- Outer body and bumper of a robotic mower that drives at 0.25 m/s and weighs 9.5 kg.
- Datum: ground under the wheel axle, x rearward, z up, mm.
- Rests on three ball studs, M5, with collar seats at (−351, 0, 154) and (78, ±127, 166).
- Four M5 shoulder screws limit its movement, at (−347, ±35, 142) and (104, ±120, 154). They carry the whole mower if it is lifted by the shell.
- Moves 5 each way and 2 up.
- Wheels: radius 95, outer faces at y ±183.
- Lid and stop button show through the top, from x −269 to 34, up to 152 wide.
- Dock contacts reach in from behind at z 149.
- Two 8 × 3 magnets at (−263, −61, 151) and (50, 23, 179.5).
- Mower envelope 600 × 450 × 250.
- Sun, rain and knocks for years; 20,000 a year.

Years of sun point to ASA, and the volume to one moulding with a 4 mm wall. The flanks lean inward by at least 1°, and every opening draws vertically, so the mould needs no slides.

The shell reaches over the wheels, so a knock on a fender also moves it. The wheel arches have a radius of 108. That leaves 13 to the tyre, and 8 when the shell has moved its full 5. The top opening is about 330 × 180 and clears lid and button by more than the float.

A window in the tail, open from z 114 upward, lets the dock's contacts in.

Studs and screws go into brass inserts in cored bosses that grow down from the skin. Lifting the mower puts 93/4 = 23 N on a shoulder screw on average; four gussets brace each of those bosses. The magnets sit in bosses of their own. Ribs stiffen the flanks ahead of the wheels.

The model, in CadQuery:

```python
"""Shell."""

import math
import cadquery as cq

WHEEL_R = 95
AXLE_Z = WHEEL_R
SHELL_WALL = 4
SHELL_BLEND = 2.5  # how far the blend inside the shoulder reaches along each wall
FENDER_AT, CORNER_AT = 7, 13
FOOT_Z = 50
FOOT = [(-378, 0), (-376, 43), (-364, 84), (-334, 118), (-276, 149), (-208, 171), (-161, 182), (-110, 191),
        (-92, 191), (-60, 191), (-2, 191), (55, 191), (97, 191), (124, 191), (136, 126), (143, 62), (145, 0)]
SHOULDER = [(-372, 0, 159), (-370, 42, 159), (-359, 81, 159), (-330, 114, 158), (-273, 145, 156), (-207, 167, 154), (-160, 179, 152), (-110, 188, 151),
            (-90, 188, 171), (-59, 188, 197), (-2, 188, 214), (55, 188, 201), (97, 188, 163), (117, 188, 112), (131, 125, 112), (139, 62, 112), (141, 0, 112)]
FLANK = [(-352, 0, 173), (-350, 38, 173), (-339, 73, 173), (-313, 101, 174), (-259, 128, 174), (-196, 147, 175), (-145, 157, 176), (-94, 162, 177),
         (-74, 160, 190), (-47, 157, 205), (0, 154, 215), (46, 149, 213), (80, 143, 201), (104, 140, 182), (119, 98, 158), (130, 52, 151), (134, 0, 150)]
CREASE = [(-330, 0, 183), (-328, 33, 184), (-317, 64, 184), (-295, 87, 186), (-244, 110, 189), (-185, 126, 193), (-130, 134, 197), (-78, 136, 200),
          (-62, 132, 202), (-38, 127, 204), (0, 120, 207), (38, 115, 207), (66, 110, 204), (87, 107, 198), (99, 73, 185), (117, 40, 184), (124, 0, 184)]
CREST = [(-302, 0, 186), (-299, 25, 186), (-289, 48, 187), (-271, 68, 188), (-229, 87, 192), (-178, 101, 196), (-126, 108, 200), (-74, 107, 204),
         (-56, 105, 206), (-33, 101, 207), (-6, 95, 209), (22, 87, 211), (52, 80, 209), (76, 74, 204), (98, 53, 202), (112, 28, 200), (117, 0, 198)]
OPENING = [(-283, 0, 180), (-280, 19, 180), (-272, 38, 181), (-256, 55, 182), (-220, 71, 186), (-174, 84, 189), (-123, 91, 190), (-73, 89, 193),
           (-57, 87, 194), (-40, 84, 195), (-22, 78, 196), (-6, 70, 198), (10, 61, 200), (24, 50, 202), (37, 35, 205), (45, 18, 207), (48, 0, 208)]
DECK_RISE = [0.4, 0.4, 0.4, 0.4, 0.5, 0.6, 0.8, 1, 1.2, 1.5, 2, 2, 2, 1.5, 1, 0.6, 0.5]  # crown between crease and crest
DISH_RISE = [1.5, 1.5, 1.5, 1.5, 1.5, 1.5, 1.5, 1.5, 1, 0.5, 0, -0.5, -1, -1, 5, 8, 9]  # and between crest and opening
LIP = 4
HEM = ((-373, 131), (-125, 101))  # x and z of two points of the lower edge
TAIL_Z, ARCH_R, ARCH_HEEL, ARCH_IN = 61, 108, 112, 178
WINDOW_SILL = 114
WINDOW = [(122, 0, 100), (114, 44, 100), (100, 90, 12), (170, 98, 0)]  # the dock's way in, in plan
POSTS = [(-351, 0, 110), (78, -127, 122), (78, 127, 122)]  # their feet
STUD_H = 44
M5_INSERT = (6.4, 9.5)
KEEPERS = [(-347, -35, 110), (-347, 35, 110), (104, -120, 122), (104, 120, 122)]  # holes in the tub that end the shell's float and lift
KEEPER_L, KEEPER_RISE, KEEPER_WASHER = 40, 2, (6.6, 22, 2)  # shoulder, the shell's free lift, and a DIN 440 washer
MAGNET_D = 8
MAGNET_T = 3
MAGNET_PLAY = 0.15
SHELL_MAGNETS = [(-263, -61, 151), (50, 23, 179.5)]
FLANGE_T = 4
LEDGE_Z = 146


def slope(degrees):
    return math.tan(math.radians(degrees))


def polar(r, degrees):
    return r * math.cos(math.radians(degrees)), r * math.sin(math.radians(degrees))


def both_sides(half):
    """A whole outline, anticlockwise, from its right half listed front to rear."""
    return [(p[0], -p[1], *p[2:]) for p in half] + [p for p in half[::-1] if p[1]]


def box_outline(length, width, radius, x=0, y=0):
    return [(x + i * length / 2, y + j * width / 2, radius) for i, j in ((-1, -1), (1, -1), (1, 1), (-1, 1))]


def outline(corners, z, grow=0.0):
    """An anticlockwise polygon with rounded corners (x, y, radius) at height z, grown all round."""
    points, ends = [cq.Vector(x, y, z) for x, y, _ in corners], []
    for k, p in enumerate(points):
        a, b = (p - points[k - 1]).normalized(), (points[(k + 1) % len(points)] - p).normalized()
        turn = math.atan2(a.cross(b).z, a.dot(b))
        out = cq.Vector(a.y + b.y, -a.x - b.x, 0).normalized()
        p = p + out * (grow / math.cos(turn / 2))
        r = max(corners[k][2] + math.copysign(1, turn) * grow, 0.3) if corners[k][2] else 0
        leg = r * abs(math.tan(turn / 2))
        ends.append((p - a * leg, p - out * math.copysign(r / math.cos(turn / 2) - r, turn), p + b * leg))
    edges = []
    for k, (start, middle, end) in enumerate(ends):
        if (start - ends[k - 1][2]).Length > 1e-6:
            edges.append(cq.Edge.makeLine(ends[k - 1][2], start))
        if (end - start).Length > 1e-6:
            edges.append(cq.Edge.makeThreePointArc(start, middle, end))
    return cq.Wire.assembleEdges(edges)


def drafted(corners, z0, z1, draft):
    """An outline drawn from z0 to z1; it narrows toward z1 by the draft."""
    return cq.Workplane(obj=cq.Solid.makeLoft([outline(corners, z0), outline(corners, z1, -abs(z1 - z0) * slope(draft))], True))


def turned(profile):
    """A profile (r, z) revolved about z."""
    return cq.Workplane("XZ").polyline(profile).close().revolve(360, (0, 0, 0), (0, 1, 0))


def across(profile, y0, y1):
    """A side profile (x, z), drawn from y0 to y1."""
    return cq.Workplane("XZ", origin=(0, y1, 0)).polyline(profile).close().extrude(y1 - y0)


def left_and_right(shape):
    return [shape, shape.mirror("XZ")]


def ring(half, splits, smooth=()):
    """A closed curve through a half rail and its mirror image, as one spline between each two splits; tangent across those in smooth."""
    points = [cq.Vector(*p) for p in half] + [cq.Vector(p[0], -p[1], p[2]) for p in half[-2:0:-1]]
    count, edges = len(points), []
    marks = [*splits, *(count - k for k in splits[::-1])]
    for a, b in zip(marks, [*marks[1:], marks[0] + count]):
        run, ways = [points[k % count] for k in range(a, b + 1)], []
        for k, step in ((a, 1), (b, -1)):
            here, near, far, back = (points[(k + n * step) % count] for n in (0, 1, 2, -1))
            if min(k % count, -k % count) in smooth:
                way = ((near - here).normalized() + (here - back).normalized()).normalized() * (near - here).Length
            else:
                way = (near - here) * 1.5 - (far - near) * 0.5
            ways.append(way * step)
        edges.append(cq.Edge.makeSpline(run, tangents=ways, parameters=[float(n) for n in range(len(run))], scale=False))
    return cq.Wire.assembleEdges(edges)


def skin(*rings):
    """The faces of a loft through the rings, without flat ends."""
    return [face for face in cq.Solid.makeLoft(list(rings), len(rings) == 2).Faces() if face.geomType() != "PLANE"]


def sewn(faces):
    return cq.Solid.makeSolid(cq.Shell.makeShell(faces))


def inside_of(rails, wall):
    """The rails of the inner surface, one wall under the outer one and mitred at its creases."""
    grid = [[cq.Vector(*p) for p in ((r[1][0], -r[1][1], r[1][2]), *r, (r[-2][0], -r[-2][1], r[-2][2]))] for r in rails]
    inner = []
    for i, rail in enumerate(grid):
        inner.append([])
        for k in range(1, len(rail) - 1):
            normals = [((rail[k + dk] - rail[k]) * dk).cross((grid[i + di][k] - rail[k]) * di).normalized()
                       for dk in (-1, 1) for di in (-1, 1) if 0 <= i + di < len(grid)]
            shift = cq.Vector(0, 0, 0)
            for _ in range(12):
                shift = shift + sum((n * (wall - n.dot(shift)) for n in normals), cq.Vector(0, 0, 0)) * (1 / len(normals))
            inner[-1].append((rail[k] + shift).toTuple())
    return inner


def between(a, b, rises):
    return [((p[0] + q[0]) / 2, (p[1] + q[1]) / 2, (p[2] + q[2]) / 2 + h) for p, q, h in zip(a, b, rises)]


def blend_rails(below, crease, above, beyond, leg):
    """Three rails that take a crease's place and round it: from the ruled face below it to the curved one above."""
    below, crease, above, beyond = ([cq.Vector(*p) for p in rail] for rail in (below, crease, above, beyond))
    rails = []
    for k, corner in enumerate(crease):
        along = (crease[min(k + 1, len(crease) - 1)] - crease[max(k - 1, 0)]).normalized()
        ways = (below[k] - corner).normalized(), (above[k] * 4 - beyond[k] - corner * 3).normalized()
        start, end = (corner + way * (leg / max(way.cross(along).Length, 0.4)) for way in ways)
        rails.append([p.toTuple() for p in (start, (start + corner * 2 + end) * 0.25, end)])
    return [list(rail) for rail in zip(*rails)]


def shell_bodies():
    """The shell's wall before trimming, and all that lies under its outside."""
    outer = [[(x, y, FOOT_Z) for x, y in FOOT], SHOULDER, FLANK, CREASE, between(CREASE, CREST, DECK_RISE), CREST, between(CREST, OPENING, DISH_RISE), OPENING]
    inner = inside_of(outer, SHELL_WALL)
    inner[0] = [(x, y, FOOT_Z) for x, y, _ in inner[0]]
    centre = (OPENING[0][0] + OPENING[-1][0]) / 2
    inner[-1] = [(centre + (x - centre) * 0.998, y * 0.996, z - LIP) for x, y, z in OPENING]
    plug = [(centre + (x - centre) * 0.98, y * 0.97, LEDGE_Z + 22) for x, y, _ in OPENING]
    smooth = [(FENDER_AT,), (), (), (), (FENDER_AT,), (FENDER_AT,), (FENDER_AT,), (FENDER_AT, CORNER_AT)]
    out, inn = ([ring(r, (FENDER_AT, CORNER_AT), s) for r, s in zip(rails, smooth)] for rails in (outer, inner))
    plug, blend = ring(plug, (FENDER_AT, CORNER_AT), smooth[-1]), [ring(r, (FENDER_AT, CORNER_AT)) for r in blend_rails(*inner[:4], SHELL_BLEND)]
    face = [*skin(*out[:2]), *skin(*out[1:4]), *skin(*out[3:6]), *skin(*out[5:])]
    back = [*skin(inn[0], blend[0]), *skin(*blend), *skin(blend[2], *inn[2:4]), *skin(*inn[3:6]), *skin(*inn[5:])]
    lip, pit = skin(out[-1], inn[-1]), [*skin(inn[-1], plug), cq.Face.makeFromWires(plug)]
    return sewn([*face, *lip, *back, cq.Face.makeFromWires(out[0], [inn[0]])]), sewn([*face, *lip, *pit, cq.Face.makeFromWires(out[0])])


def shell_hem(reach=300):
    """All that lies under the shell's lower edge and in its wheel arches."""
    (x0, z0), (x1, z1) = HEM

    def hem(x):
        return x, z0 + (x - x0) * (z1 - z0) / (x1 - x0)

    def arc(degrees):
        x, z = polar(ARCH_R, degrees)
        return x, AXLE_Z + z

    under = across([hem(-480), hem(-90), (90, TAIL_Z), (250, TAIL_Z), (250, 0), (-480, 0)], -reach, reach)
    toe, heel = (hem(-126)[0], hem(-126)[1] - 0.5), (ARCH_HEEL + 1, TAIL_Z - 8)
    arch = (
        cq.Workplane("XZ", origin=(0, reach, 0))
        .moveTo(*toe)
        .threePointArc((-113, 103), arc(169))
        .threePointArc(arc(90), arc(6))
        .lineTo(*heel)
        .lineTo(toe[0], heel[1])
        .close()
        .extrude(reach - ARCH_IN)
    )
    return under.union(arch).union(arch.mirror("XZ"))


def shell_window():
    return drafted(both_sides(WINDOW), WINDOW_SILL, 230, -3)


def magnet_boss(d, high):
    """A cored boss with a magnet's seat in its end at z = 0."""
    seat, lean = (d + MAGNET_PLAY) / 2, high * slope(0.6)
    return turned([(seat, 0), (d / 2 + 1.8, 0), (d / 2 + 1.8 + lean, high), (d / 2 - 0.5 - lean, high), (d / 2 - 0.5, MAGNET_T), (seat, MAGNET_T)])


def insert_boss(high):
    """A cored boss with the hole of an M5 insert in its end at z = 0."""
    hole, deep = M5_INSERT
    return turned([(hole / 2, 0), (5.8, 0), (5.8 + high * slope(0.6), high), (2.1, high), (2.8, deep), (hole / 2, deep)])


KEEPER_AT = [(x, y, z - FLANGE_T - KEEPER_RISE - KEEPER_WASHER[2] + KEEPER_L) for x, y, z in KEEPERS]  # the ends of their bosses


def shell_bosses():
    """Bosses for the ball studs, the keepers and the magnets, ribs under the flanks and one behind each wheel, drawn up past the skin."""
    studs = [insert_boss(80).translate((x, y, z + STUD_H)) for x, y, z in POSTS]
    gusset = across([(5, 3), (6.5, 3), (26, 50), (5, 50)], -3, 3).intersect(drafted(box_outline(60, 1.7, 0), 3, 50, -0.6))
    keeper = insert_boss(80)
    for k in range(4):
        keeper = keeper.union(gusset.rotate((0, 0, 0), (0, 0, 1), k * 90))
    keepers = [keeper.translate(at) for at in KEEPER_AT]
    magnets = [magnet_boss(MAGNET_D, 80).translate(at) for at in SHELL_MAGNETS]
    ribs = []
    for x, y, z in SHOULDER[4:7]:
        side = cq.Workplane("YZ", origin=(x - 5, 0, 0)).polyline([(y, z - 24), (y, 200), (y - 56, 200)]).close().extrude(10)
        ribs.append(drafted(box_outline(1.5, 48, 0, x, y - 26), z - 26, 200, -0.6).intersect(side))
    ribs.append(drafted(box_outline(2.2, 24, 0, ARCH_HEEL + 1.6, 180), TAIL_Z - 1, 150, -0.6))
    return studs + keepers + magnets + [twin for rib in ribs for twin in left_and_right(rib)]


def shell_fittings(filled):
    """The bosses and ribs, ended inside the wall."""
    slab = cq.Workplane("XY").box(600, 378, 250, centered=False).translate((-400, -189, 0))
    inset = cq.Workplane(obj=filled).translate((0, 0, -SHELL_WALL / 2)).intersect(slab)
    return [boss.intersect(inset).val() for boss in shell_bosses()]


wall, filled = shell_bodies()
shell = cq.Workplane(obj=wall.fuse(*shell_fittings(filled)).clean())
shell = shell.cut(shell_hem()).cut(shell_window())

result = shell
```
